Design the cover that closes a servo's gear room and hangs the servo in its tray. Datum: joint with the 30 x 65.8 mm case, plan centre, z up.
- Tray: bears at z = 0.6; M4 screws on 18 x 75 mm.
- Output, y = 16.5: bearing 16 x 4 from z = 11.5, then O-ring 8 x 1 on a 7.98 mm shaft. The horn turns above z = 18.
- Gear pins, y = -0.6 and -15.6: bushes 9 x 3 from z = 11.3.
- Wheels: 26 mm across at the output, to z = 8.1; 24.6 at y = -0.6, to 11.2; 25.3 at y = -15.6, to 2.5.
- Locating spigots, 4.4 x 1.5 high: (-10.7, -28.7), (10.7, 28.7); a helper at (-10.7, 28.7).
- Screws: 2.5 mm thread-forming, from below at (±10.7, ±28.7) to z = 8.3; M1.6 x 16 from above at (±12.6, 8.2), ending at z = -3.6.
- A 2.5 mm pin, radius 9.85 about the output, top z = 11.1, stops ±100° from +y.

Bearing load 600 N, hosing, 10,000 yearly.

Ears, bosses and a stepped gear room in one piece, 10,000 times a year, suit injection moulding. PA6-GF30 gives the stiffness. Moulding alone won't hold gear centres, so the bearing and bush seats and the spigot sockets are machined afterwards in one set-up, to a position of 0.03 mm.

The room is 26.8 mm wide, which clears the largest wheel by about 0.3 mm a side and leaves walls of about 1.6 mm. The bearing sits in a 19.4 mm boss, and a web 2.4 mm thick ties it to the bush bosses. The O-ring's gland is 9.55 mm, for about 21% squeeze.

One socket is round and one is a slot pointing at it, so the two locate without fighting. The third has 0.07 mm of play and only shares load.

The ears are 3.4 mm thick, with a sloping rib between the open screw holes. Two lugs reach down to z = 8.6 and catch the stop pin in matching cradles.

The part in build123d (millimetres):

```python
"""Top cover, drawn from its joint with the case up; Z_ sizes are heights above the servo's floor, 37.8 below that joint. With stock, the moulding before its seats are bored."""

import math
from build123d import *

LENGTH, WIDTH = 65.8, 30
DRAFT = 0.5
SLOPE = math.tan(math.radians(DRAFT))
Z_SEAM = 37.8
Y_OUT = 16.5
COVER_R, EDGE_R = 1, 0.3
Z_EAR, Z_EAR_TOP = 38.4, 41.8
Z_SHOULDER, Z_HIGH_SHOULDER = 48.2, 49.7
Z_STEP, Z_ROOF, Z_CONE, Z_TOP = 51.3, 53, 54.3, 55.6
Y_RAMP = (0.2, -2.6)
ROOF_W, ROOF_R, Y_STEP, Y_ROOF = 28.6, 1.2, -32.2, -27.2
EAR_SPAN, EAR_R = 83, 2
MOUNT_PITCH, MOUNT_D, MOUNT_SLOT = (18, 75), 5.2, 3.4  # servo tray of 1/5-scale cars, M4 screws; an opening of 67.5 x 30.6 lets the grommet through
RIB_T, RIB_SPAN, Z_RIB = 1.9, 82, 46
CONE_D, CONE_TOP_D, DISC_D = 26, 22.8, 16.8
NOTCHES, NOTCH_D, NOTCH_CIRCLE = 5, 4.2, 25
Y_LABEL = -13.5
LABEL = (23.2, 22.8)
LABEL_R = 0.8
LABEL_GAP, FRAME_W, FRAME_H = 0.15, 1.2, 0.4
SHAFT_HOLE_D = 8.3
TIE_X, TIE_Y, Z_TIE, TIE_NOTCH = 12.6, 8.2, 50.2, 3.8  # two socket screws beside the boss
TIE_HOLE = 1.8
SCREW_X = 10.7
SCREW_Y = 28.7
SCREW_HOLE = 2.7
SCREW_PILOT = 2.1
MESH = [(0.3, 13, 81, 0.4), (0.4, 13, 62, 0.35), (0.5, 12, 48, 0.4), (0.6, 15, 42, 0.35)]
CENTRES = [m * (z1 + z2) / 2 for m, z1, z2, _ in MESH]
Y_MID = Y_OUT - CENTRES[3]
Y_HOOD = Y_MID - CENTRES[1]
BUSH = (9, 3)
Z_BUSH = 49.1
LEAD_IN = 0.3
ROOT_R = 0.5  # inside corners of hardened and of moulded pieces
BEARING_D = 16
BEARING_W = 4
Z_UPPER_BEARING = 49.3
GEAR_SEAT_D = COVER_SEAT_D = BEARING_D + 0.01  # the outer rings are push fits, so cover and gear lift off
RELIEF_D = 14.2
END_PLAY = 0.1
SHAFT_PLAY = 0.2
GLAND_D = 9.55
Z_GLAND = 54.7
STOP_PIN = (2.5, 8)
STOP_R, STOP_ANGLE, Z_STOP_LUG = 9.85, 100, 46.4  # the stops lie beyond the controller's travel
STOP_LUG, STOP_LUG_R, STOP_CRADLE, STOP_CORE, STOP_CORE_D = 7, 8.4, 0.8, (3.8, 10.6), 1.6
ROOM_W, ROOM_L, Z_ROOM = 26.8, 62.6, 47
LOFT_W, Z_LOW_CEILING, Z_CEILING, ROOF_WALL = 25.2, 49.6, 51.2, 1.6
CORNER_BOSS_R, TIE_BOSS_R, NOTCH_BOSS_R = 2.9, 1.75, 2.7
BEARING_BOSS_D, BUSH_WALL, BOSS_WEB_T = 19.4, 1.5, 2.4
PILOT_SKIN = 1.6
SPIGOT_D = 4.4
SPIGOT_PLAY = 0.03
SPIGOT_SLOT = 0.3
SOCKET_DEPTH = 1.7
HELPER_PLAY = 0.07  # the third spigot doesn't locate the cover; it shares the lower bearing's side load
UP = (Align.CENTER, Align.CENTER, Align.MIN)
CORNERS = [(sx * SCREW_X, sy * SCREW_Y) for sy in (-1, 1) for sx in (-1, 1)]
REGISTER, HELPER = [CORNERS[0], CORNERS[3]], CORNERS[2]
TIES = [(-TIE_X, TIE_Y), (TIE_X, TIE_Y)]


def level(z, origin=0):
    return Plane.XY.offset(z - origin)


def corner_blocks(r):
    """Four bosses round the long screws, run out into the corners."""
    with BuildSketch() as blocks:
        with GridLocations(2 * (SCREW_X + r), 2 * (SCREW_Y + r), 2, 2):
            RectangleRounded(4 * r, 4 * r, r)
    return blocks.sketch


def side_lobes(r, places=TIES):
    """Two bosses round screws, run out into the side walls."""
    with BuildSketch() as lobes:
        with Locations([(x + math.copysign(r, x), y) for x, y in places]):
            SlotCenterToCenter(2 * r, 2 * r)
    return lobes.sketch


def kinks(builder):
    """The corners of a sketch at which its outline isn't smooth."""
    ends = [(edge @ t, edge % t) for edge in builder.edges() for t in (0, 1)]
    found = []
    for corner in builder.vertices():
        a, b = (along for place, along in ends if (place - Vector(corner)).length < 1e-4)
        if abs(a.dot(b)) < 0.99:
            found.append(corner)
    return found


def cut_seat(d, depth, align=UP, stock=0):
    """Cuts a bore with a lead-in at each of the current locations, upward or downward; stock is left in it for boring."""
    mouth = [d / 2 + LEAD_IN, d / 2 - stock]
    Cylinder(d / 2 - stock, depth, align=align, mode=Mode.SUBTRACT)
    Cone(*(mouth if align == UP else mouth[::-1]), LEAD_IN + stock, align=align, mode=Mode.SUBTRACT)


def roof_outline(width, y_end, corner):
    with BuildSketch() as roof:
        with Locations((0, (y_end + Y_OUT) / 2)):
            Rectangle(width, Y_OUT - y_end)
        fillet(roof.vertices().group_by(Axis.Y)[0], corner)
        with Locations((0, Y_OUT)):
            Circle(width / 2)
    return roof.sketch


def stop_lugs():
    """Two cored blocks between the stop pin's way and the wheel at y = -0.6, each with a cradle for the pin."""
    with BuildSketch() as lugs:
        for side in (-1, 1):
            with Locations(Location((0, Y_OUT), side * STOP_ANGLE)):
                with Locations((-side * (STOP_PIN[0] / 2 - STOP_CRADLE + STOP_LUG / 2), STOP_LUG_R)):
                    Rectangle(STOP_LUG, WIDTH / 2 - STOP_LUG_R, align=(Align.CENTER, Align.MIN))
                with Locations((0, STOP_R)):
                    Circle(STOP_PIN[0] / 2, mode=Mode.SUBTRACT)
                with Locations((-side * STOP_CORE[0], STOP_CORE[1])):
                    Circle(STOP_CORE_D / 2, mode=Mode.SUBTRACT)
        with Locations((0, Y_MID)):
            Circle(LOFT_W / 2 + END_PLAY, mode=Mode.SUBTRACT)
        add(side_lobes(NOTCH_BOSS_R - EDGE_R), mode=Mode.SUBTRACT)
        Rectangle(LOFT_W + 2 * EDGE_R, LENGTH, mode=Mode.INTERSECT)
    return lugs.sketch


def spigot_sockets(stock=0):
    """A round socket at the output's end, and at the other a slot that points to it; beside the first, a wider one for the third spigot."""
    d = SPIGOT_D + SPIGOT_PLAY - 2 * stock
    with BuildSketch() as sockets:
        with Locations(REGISTER[1]):
            Circle(d / 2)
        with Locations(REGISTER[0]):
            SlotCenterToCenter(SPIGOT_SLOT, d, rotation=math.degrees(math.atan2(SCREW_Y, SCREW_X)))
        with Locations(HELPER):
            Circle((SPIGOT_D + HELPER_PLAY) / 2 - stock)
    return sockets.sketch


stock = 0

at = lambda z: level(z, Z_SEAM)
with BuildPart() as cover:
    with BuildSketch():
        RectangleRounded(WIDTH, LENGTH, COVER_R)
    extrude(amount=Z_EAR - Z_SEAM)
    with BuildSketch(at(Z_EAR)):
        RectangleRounded(WIDTH, LENGTH, COVER_R)
    extrude(amount=Z_HIGH_SHOULDER - Z_EAR, taper=DRAFT)
    with BuildSketch(Plane.YZ):  # the shoulder ramps down toward the output
        low, high = Z_SHOULDER - Z_SEAM, Z_HIGH_SHOULDER - Z_SEAM
        Polygon((Y_RAMP[0], low), (LENGTH, low), (LENGTH, high), (Y_RAMP[1], high), align=None)
    extrude(amount=WIDTH, both=True, mode=Mode.SUBTRACT)

    # Ears with open mounting holes, and their ribs
    with BuildSketch(at(Z_EAR)):
        RectangleRounded(WIDTH, EAR_SPAN, EAR_R)
        with GridLocations(*MOUNT_PITCH, 2, 2):
            Circle(MOUNT_D / 2, mode=Mode.SUBTRACT)
        with GridLocations(MOUNT_PITCH[0], EAR_SPAN, 2, 2):
            Rectangle(MOUNT_SLOT, EAR_SPAN - MOUNT_PITCH[1], mode=Mode.SUBTRACT)
    extrude(amount=Z_EAR_TOP - Z_EAR, taper=DRAFT)
    with BuildSketch(at(Z_EAR_TOP)):
        Rectangle(RIB_T, RIB_SPAN)
    rib = extrude(amount=Z_RIB - Z_EAR_TOP, taper=DRAFT, mode=Mode.PRIVATE)
    with BuildSketch(Plane.YZ):
        low, high, wall = Z_EAR_TOP - Z_SEAM, Z_RIB - Z_SEAM, LENGTH / 2 - EDGE_R
        Polygon((-RIB_SPAN / 2, low), (RIB_SPAN / 2, low), (wall, high), (-wall, high), align=None)
    add(rib & extrude(amount=RIB_T, both=True, mode=Mode.PRIVATE))

    # Gear roof with its lower step, the stepped boss and the label's frame
    for y_end, z in ((Y_STEP, Z_STEP), (Y_ROOF, Z_ROOF)):
        with BuildSketch(at(Z_SHOULDER)):
            add(roof_outline(ROOF_W, y_end, ROOF_R))
        extrude(amount=z - Z_SHOULDER, taper=DRAFT)
    fillet(cover.faces().sort_by(Axis.Z)[-1].edges(), EDGE_R)
    with Locations((0, Y_OUT, Z_ROOF - Z_SEAM)):
        Cone(CONE_D / 2, CONE_TOP_D / 2, Z_CONE - Z_ROOF, align=UP)
        Cylinder(DISC_D / 2, Z_TOP - Z_ROOF, align=UP)
    fillet(cover.faces().sort_by(Axis.Z)[-1].edges(), EDGE_R)
    with BuildSketch(at(Z_ROOF)):
        with Locations((0, Y_OUT)):
            with PolarLocations(NOTCH_CIRCLE / 2, NOTCHES, start_angle=90):
                Circle(NOTCH_D / 2)
    extrude(amount=Z_TOP - Z_ROOF, mode=Mode.SUBTRACT)
    with BuildSketch(at(Z_ROOF)):
        with Locations((0, Y_LABEL)):
            for grow, mode in ((LABEL_GAP + FRAME_W, Mode.ADD), (LABEL_GAP, Mode.SUBTRACT)):
                RectangleRounded(LABEL[0] + 2 * grow, LABEL[1] + 2 * grow, LABEL_R + grow / 2, mode=mode)
    extrude(amount=FRAME_H)
    with BuildSketch(at(Z_TIE)):
        add(side_lobes(TIE_NOTCH / 2))
    extrude(amount=Z_TOP - Z_TIE, mode=Mode.SUBTRACT)

    # Gear room in three levels
    with BuildSketch() as room:
        Rectangle(ROOM_W, ROOM_L)
        add([corner_blocks(CORNER_BOSS_R), side_lobes(TIE_BOSS_R)], mode=Mode.SUBTRACT)
        fillet(kinks(room), ROOT_R)
    extrude(amount=Z_ROOM - Z_SEAM, taper=DRAFT, mode=Mode.SUBTRACT)
    for y_end, z in ((Y_STEP, Z_LOW_CEILING), (Y_ROOF, Z_CEILING)):
        with BuildSketch(at(Z_ROOM)):
            add(roof_outline(LOFT_W, y_end + ROOF_WALL, COVER_R))
            add([corner_blocks(CORNER_BOSS_R + EDGE_R), side_lobes(NOTCH_BOSS_R)], mode=Mode.SUBTRACT)
        extrude(amount=z - Z_ROOM, taper=DRAFT, mode=Mode.SUBTRACT)
    fillet(cover.edges(Select.LAST).group_by(Axis.Z)[-1], ROOT_R)

    # Bosses for the upper bearing and the two bushes, the web that ties them, and the lugs that the stop pin meets
    with BuildSketch(at(Z_UPPER_BEARING)):
        with Locations((0, Y_OUT)):
            Circle(BEARING_BOSS_D / 2)
        with Locations((0, Y_MID), (0, Y_HOOD)):
            Circle(BUSH[0] / 2 + BUSH_WALL)
        with Locations((0, (Y_OUT + Y_HOOD) / 2)):
            Rectangle(BOSS_WEB_T, Y_OUT - Y_HOOD)
    extrude(amount=Z_CEILING - Z_UPPER_BEARING)
    with BuildSketch(at(Z_CEILING + EDGE_R)):
        add(stop_lugs())
    extrude(amount=Z_STOP_LUG - Z_CEILING - EDGE_R, taper=DRAFT)

    # Seats of the bushes and the bearing, O-ring gland and shaft hole
    with Locations([(0, y, Z_UPPER_BEARING - Z_SEAM) for y in (Y_MID, Y_HOOD)]):
        cut_seat(BUSH[0], Z_BUSH + BUSH[1] - Z_UPPER_BEARING, stock=stock)
    with Locations((0, Y_OUT, Z_UPPER_BEARING - Z_SEAM)):
        cut_seat(COVER_SEAT_D, BEARING_W + SHAFT_PLAY, stock=stock)
        for d, z in ((RELIEF_D, Z_UPPER_BEARING + BEARING_W + SHAFT_PLAY + END_PLAY), (GLAND_D - 2 * stock, Z_GLAND), (SHAFT_HOLE_D, Z_TOP)):
            Cylinder(d / 2, z - Z_UPPER_BEARING, align=UP, mode=Mode.SUBTRACT)

    # Screw holes, and the sockets for the deck's spigots
    with Locations(TIES):
        Cone(TIE_HOLE / 2 + (Z_TIE - Z_SEAM) * SLOPE, TIE_HOLE / 2, Z_TIE - Z_SEAM, align=UP, mode=Mode.SUBTRACT)
    for x, y in CORNERS:
        with Locations((x, y)):
            depth = (Z_SHOULDER if y > 0 else Z_HIGH_SHOULDER) - PILOT_SKIN - Z_SEAM
            Cone(SCREW_PILOT / 2, SCREW_PILOT / 2 - depth * SLOPE, depth, align=UP, mode=Mode.SUBTRACT)
    with BuildSketch():
        with Locations(CORNERS):
            Circle(SCREW_HOLE / 2)
        add(spigot_sockets(stock))
    extrude(amount=SOCKET_DEPTH, mode=Mode.SUBTRACT)

result = cover.part
```
